- Chassis of a 1.3 kg sand-drawing robot; one needed.
- Datum: middle of the drive axle, x left, y rearward, z up, in mm.
- Wheels: 62 across, tyres at x ±70 to ±82, hubs to ±87.
- Two gear cases stand at z -8.5, screwed from below at (±56, -17.5) and (±75, 63). Round the axle they bulge to radius 13.5, between x ±46.5 and ±65.3.
- Deck: four 2.9 mm screws from below at (±32, -29) and (±32, 60).
- Front riser: two M4 bolts at (±19, -100, 0), its face leaning back 6°. It passes 3 N m when a hand leans on the machine.
- A 9 mm sand tube comes through the riser at 39° to the floor and leaves at (0, -88); screws at (±9.5, -79).
- Servo, shaft down: body 22.5 × 11.8 centred on (-13.2, -59), flange at z -6.5, screws 27.8 apart along x.
- Slide switch at (88, 67, 26), holes 19 apart along y.
- Overall width under 220. Indoors, with loose sand.

One tub has to hold many seats at odd angles, and only one is needed. I print it in PA12 powder, which needs no tool and makes bosses, pockets and slanted holes in one piece.

Walls and floor are 2.5 mm, with the floor's top at z -8.5 for the gear cases. Slots of 21 × 67 mm let the wheels through, and smaller openings beside them take the bulges of the cases.

The riser's load enters at the front. A 56 mm wide pad matches its lean, and pockets 7.3 mm across flats hold M4 lock nuts dropped in from above. With the pad's top edge as pivot, 19 mm above the bolts, 3 N m pulls them with 160 N in all. Two gussets and two struts carry that back to a cross bulkhead.

The servo sits on a raised, pierced block. The switch stands on two posts tied to the side wall by webs. The tub is 196 mm wide.

CAD program (FreeCAD, mm):

```python
"""Tray."""

import math

import FreeCAD as App
import Part
from FreeCAD import Vector

SIDES = (1, -1)  # left (+x), right
WHEEL_D = 62
TRAY_RAKE = 6
NOSE_RAKE = 12
CLEAR_29 = 3.3
PILOT_22 = 1.7
CLEAR_M4 = 4.5
TRAY_WALL, TRAY_BOTTOM = 2.5, -11
FLOOR = TRAY_BOTTOM + TRAY_WALL
BOW = ((90, -96.5, 0, 38, TRAY_BOTTOM), (92, -98.5, 0, 40, 4))  # half width, front, rear, corner radius, height
HULL = ((92, -90, 85, 12, TRAY_BOTTOM), (98, -90, 90, 18, 10))
STEP_Y, LIP_H, LIP_INSET = -56, 1.5, 1.2
WHEEL_SLOT = (67.5, 88.5, 33.5)  # inner x, outer x, half length
BULKHEAD_Y, BULKHEAD_BOSS = -68, (63, 9, 12)  # boss: x, diameter, top
BULKHEAD = ((0, 7), (35, 7), (37, 11), (43, 13), (56, 12), (62, 10))  # its top edge: x, z
PAD_W, PAD_T, PAD_FOOT, PAD_TOP = 56, 7.5, 8, 36  # seat of the riser
TRAP_FLATS, TRAP_L, TRAP_WALL = 7.3, 5.3, 2  # pockets that hold the riser's M4 lock nuts
SWITCH_AT = (88, 67, 26)
SWITCH_PITCH = 19
SWITCH_POST_D = 6
JOINT_X = 49
COVER_T = 2.5
CASE_FEET = ((-17.5, 7), (63, 26))  # screws from below: y, and distance outward in x from JOINT_X
DECK_SCREWS = [(s * 32, y) for s in SIDES for y in (-29, 60)]
NOSE_AT = Vector(0, -103, 25)
BOLT_X = 19
BOLT_Z = 17
HEAD_AT = Vector(0, -150, 70)
THROAT = Vector(0, 26, -2)
TUBE_SLOPE = 45
TUBE_HOLE = 10
OUTLET_Y = -88
TUBE_SLOT = (-6, 13)
TUBE_SCREWS = [(s * BOLT_X / 2, 9) for s in SIDES]
GATE_ARM = 30
GATE_ANGLE = -75
PIVOT = (
    -GATE_ARM * math.cos(math.radians(GATE_ANGLE)),
    OUTLET_Y - GATE_ARM * math.sin(math.radians(GATE_ANGLE)),
)
SERVO_FLANGE = (32, 2.5)
SERVO_POCKET = (12.5, 23.2)
SERVO_SHAFT = 5.4
SERVO_SCREWS, SERVO_SEAT = [(0, s * 13.9) for s in SIDES], FLOOR + 2
TRAY = App.Placement(Vector(0, 0, WHEEL_D / 2), App.Rotation(Vector(1, 0, 0), -TRAY_RAKE))
# The places below are in the tray's own frame
NOSE = TRAY.inverse() * App.Placement(NOSE_AT, App.Rotation(Vector(1, 0, 0), -NOSE_RAKE))
TUBE = App.Placement(Vector(0, OUTLET_Y, TRAY_BOTTOM), App.Rotation())
TUBE_AXIS = TRAY.inverse() * App.Placement(
    HEAD_AT + THROAT, App.Rotation(Vector(1, 0, 0), 90 - TUBE_SLOPE)
)  # its z points up the tube
SERVO_PLACE = App.Placement(
    Vector(PIVOT[0] - SERVO_SHAFT, PIVOT[1], SERVO_SEAT), App.Rotation(Vector(0, 0, 1), 90)
)
TUBE_RUN = 80  # down the tube's axis, far enough to pass riser and tray


def block(x0, x1, y0, y1, z0, z1):
    corner = Vector(min(x0, x1), min(y0, y1), min(z0, z1))
    return Part.makeBox(abs(x1 - x0), abs(y1 - y0), abs(z1 - z0), corner)


def rods(points, d, start, end):
    """Upright cylinders at the points x, y."""
    return [Part.makeCylinder(d / 2, end - start, Vector(x, y, start)) for x, y in points]


def plan(half, front, rear, radius, z):
    """The outline of a rectangle with round corners."""
    x, y0, y1 = half - radius, front + radius, rear - radius
    corners = ((x, y1, 0), (-x, y1, 90), (-x, y0, 180), (x, y0, 270))
    arcs = [Part.makeCircle(radius, Vector(cx, cy, z), Vector(0, 0, 1), a, a + 90) for cx, cy, a in corners]
    edges = []
    for arc, following in zip(arcs, arcs[1:] + arcs[:1]):
        edges += [arc, Part.makeLine(arc.Vertexes[-1].Point, following.Vertexes[0].Point)]
    return Part.Wire(edges)


def plate(points, direction):
    return Part.Face(Part.makePolygon(points + points[:1])).extrude(direction)


def plate_xz(points, y, thickness):
    return plate([Vector(x, y - thickness / 2, z) for x, z in points], Vector(0, thickness, 0))


def plate_yz(points, x, thickness):
    return plate([Vector(x - thickness / 2, y, z) for y, z in points], Vector(thickness, 0, 0))


def inside(rows, bottom, top):
    """The plans of a tub's inner wall at two heights."""
    low, high = rows
    plans = []
    for z in (bottom, top):
        t = (z - low[4]) / (high[4] - low[4])
        half, front, rear, radius = [a + (b - a) * t for a, b in zip(low[:4], high[:4])]
        plans.append(plan(half - TRAY_WALL, front + TRAY_WALL, rear - TRAY_WALL, radius - TRAY_WALL, z))
    return plans


def tub(rows):
    """A tub's outer body, with its bottom edges rounded."""
    body = Part.makeLoft([plan(*row) for row in rows], True)
    return body.makeFillet(2, [e for e in body.Edges if e.CenterOfMass.z < TRAY_BOTTOM + 0.1])


def ahead_of(y):
    """All the room in front of y."""
    return block(-120, 120, -120, y, -30, 30)


def nut_trap(x, y, z):
    """The room of a nut that is dropped in from above."""
    w = TRAP_FLATS / 2
    side = -w * math.tan(math.radians(30))
    tip = -w / math.cos(math.radians(30))
    points = [(0, tip), (w, side), (w, TRAP_FLATS), (-w, TRAP_FLATS), (-w, side)]
    return plate([Vector(x + u, y, z + v) for u, v in points], Vector(0, TRAP_L, 0))


def placed(shapes, place):
    return [shape.transformed(place.toMatrix()) for shape in shapes]


half, front, rear, radius, rim = HULL[1]
lip = Part.Face(plan(half - LIP_INSET, front, rear - LIP_INSET, radius - LIP_INSET, rim))
hull = tub(HULL).fuse(lip.extrude(Vector(0, 0, LIP_H))).cut(ahead_of(STEP_Y))

low, high = inside(HULL, FLOOR, rim)
hold = Part.makeLoft([low, high], True).fuse(Part.Face(high).extrude(Vector(0, 0, 2 * LIP_H)))
hold = hold.cut(ahead_of(STEP_Y + TRAY_WALL))

tray = tub(BOW).fuse(hull).removeSplitter()
tray = tray.cut(hold)
tray = tray.cut(Part.makeLoft(inside(BOW, FLOOR, rim + 2 * LIP_H), True)).removeSplitter()

boss_x, boss_d, boss_top = BULKHEAD_BOSS
edge = [(0, FLOOR), (BULKHEAD[-1][0], FLOOR), *BULKHEAD[::-1]]
strut = [(BOW[0][1] + 1, FLOOR), (BULKHEAD_Y, FLOOR), (BULKHEAD_Y, BULKHEAD[0][1]), (BOW[0][1] + 1, -3)]
gusset = [(BOW[0][1] + 1, FLOOR), (BULKHEAD_Y, FLOOR), (BULKHEAD_Y, BULKHEAD[0][1]), (BOW[0][1] + 1, 16)]
for s in SIDES:
    added = [
        plate_xz([(s * x, z) for x, z in edge], BULKHEAD_Y, TRAY_WALL),
        *rods([(s * boss_x, BULKHEAD_Y)], boss_d, FLOOR, boss_top),
        block(s * boss_x, s * (BOW[0][0] - 2), BULKHEAD_Y - 1, BULKHEAD_Y + 1, FLOOR, 0),
        plate_yz(strut, s * (BULKHEAD[1][0] - 1), 2),
        plate_yz(gusset, s * BOLT_X / 2, TRAY_WALL),
    ]
    removed = [
        *rods([(s * boss_x, BULKHEAD_Y)], boss_d - 4, 2, boss_top),
        block(s * WHEEL_SLOT[0], s * WHEEL_SLOT[1], -WHEEL_SLOT[2], WHEEL_SLOT[2], TRAY_BOTTOM, FLOOR),
        block(s * (JOINT_X - COVER_T - 0.4), s * WHEEL_SLOT[0], -11, 11, TRAY_BOTTOM, FLOOR),
        *rods([(s * (JOINT_X + w), u) for u, w in CASE_FEET], CLEAR_29, TRAY_BOTTOM, FLOOR),
    ]
    tray = tray.fuse(added).removeSplitter().cut(removed)
tray = tray.cut(rods(DECK_SCREWS, CLEAR_29, TRAY_BOTTOM, FLOOR))

x, y, top = SWITCH_AT
posts = [(x, y + s * SWITCH_PITCH / 2) for s in SIDES]
web = [(x, FLOOR), (HULL[0][0] - 1.5, FLOOR), (half - 2, rim), (x, rim)]
added = rods(posts, SWITCH_POST_D, FLOOR, top)
added += [plate_xz(web, post_y, 2) for _, post_y in posts]
added.append(block(x - 1, x + 1, posts[1][1], posts[0][1], FLOOR, rim))
tray = tray.fuse(added).removeSplitter().cut(rods(posts, PILOT_22, top - 8, top))

added = [block(-PAD_W / 2, PAD_W / 2, 0, PAD_T, PAD_FOOT, PAD_TOP)]
removed = []
reach = TRAP_FLATS / 2 + TRAP_WALL
trap_end = PAD_T + TRAP_L + TRAP_WALL
for s in SIDES:
    bolt_x = s * BOLT_X
    added.append(block(bolt_x - reach, bolt_x + reach, PAD_T, trap_end, PAD_FOOT, BOLT_Z + reach))
    removed.append(nut_trap(bolt_x, PAD_T, BOLT_Z))
    removed.append(Part.makeCylinder(CLEAR_M4 / 2, trap_end + 1, Vector(bolt_x, -1, BOLT_Z), Vector(0, 1, 0)))
tray = tray.fuse(placed(added, NOSE)).removeSplitter().cut(placed(removed, NOSE))

tray = tray.fuse(placed(rods(TUBE_SCREWS, 6.5, TRAY_WALL, 10), TUBE)).removeSplitter()
removed = rods(TUBE_SCREWS, PILOT_22, 0, 8.5)
removed.append(block(-TUBE_HOLE / 2 - 0.2, TUBE_HOLE / 2 + 0.2, *TUBE_SLOT, 0, 7))
tray = tray.cut(placed(removed, TUBE))
tray = tray.cut(placed(rods([(0, 0)], TUBE_HOLE, -TUBE_RUN, 0), TUBE_AXIS))

(width, length), depth = SERVO_POCKET, TRAY_BOTTOM - SERVO_SEAT
seat = block(-width / 2, width / 2, -SERVO_FLANGE[0] / 2 - 1, SERVO_FLANGE[0] / 2 + 1, FLOOR - SERVO_SEAT, 0)
removed = [block(-width / 2, width / 2, -length / 2, length / 2, depth, 0)]
removed += rods(SERVO_SCREWS, PILOT_22, depth, 0)
tray = tray.fuse(placed([seat], SERVO_PLACE)).removeSplitter().cut(placed(removed, SERVO_PLACE))

result = tray.removeSplitter()
Part.show(result)
```
